A bottle-gripping head hangs beneath a hollow sheet-steel arm on four M12 bolts. Two of these parts give the bolts something to screw into.
- Each lies on the arm's floor, 4 mm thick, and serves two bolts 176 mm apart, centred across the arm.
- The bolts come up from below and reach 21 mm above the floor's upper face.
- Inside, the arm is 258 mm wide.
- Head and bottles weigh about 65 kg together, lifted and lowered every cycle.
- The head must come off from below, with nobody holding a nut inside the arm.
- Yearly need: 80.

A 4 mm floor is too thin for M12 threads and would flex at each bolt. A thick pad welded inside solves both. S235 matches the arm for welding, and the blank is laser cut, then tapped.

At 20 mm thick the pad gives about 1.7 diameters of thread, and the bolt's tip ends 1 mm proud. Each bolt holds only about 160 N at rest, so the thread is sized for firm tightening rather than the weight. One pad spans both bolts: 226 × 50 mm, with 25 mm of metal beyond each hole centre. This spreads the load across the floor and keeps the two threads at their spacing during welding. Only 16 mm stay free at each side wall, too little for a MIG torch, so the pad is welded along its two long edges. That is enough, as the head's weight presses the pad onto the floor. The corners are rounded to 6 mm.

The model, in CadQuery:

```python
"""Arm pad."""

import cadquery as cq

PLATE_T = 20
HEAD_POSTS = (390, 176)

holes = (
    cq.Workplane("XY")
    .rarray(1, HEAD_POSTS[1], 1, 2)
    .circle(12 / 2)
    .extrude(PLATE_T)
)

result = (
    cq.Workplane("XY")
    .rect(50, HEAD_POSTS[1] + 50)
    .extrude(PLATE_T)
    .edges("|Z")
    .fillet(6)
    .cut(holes)
)
```
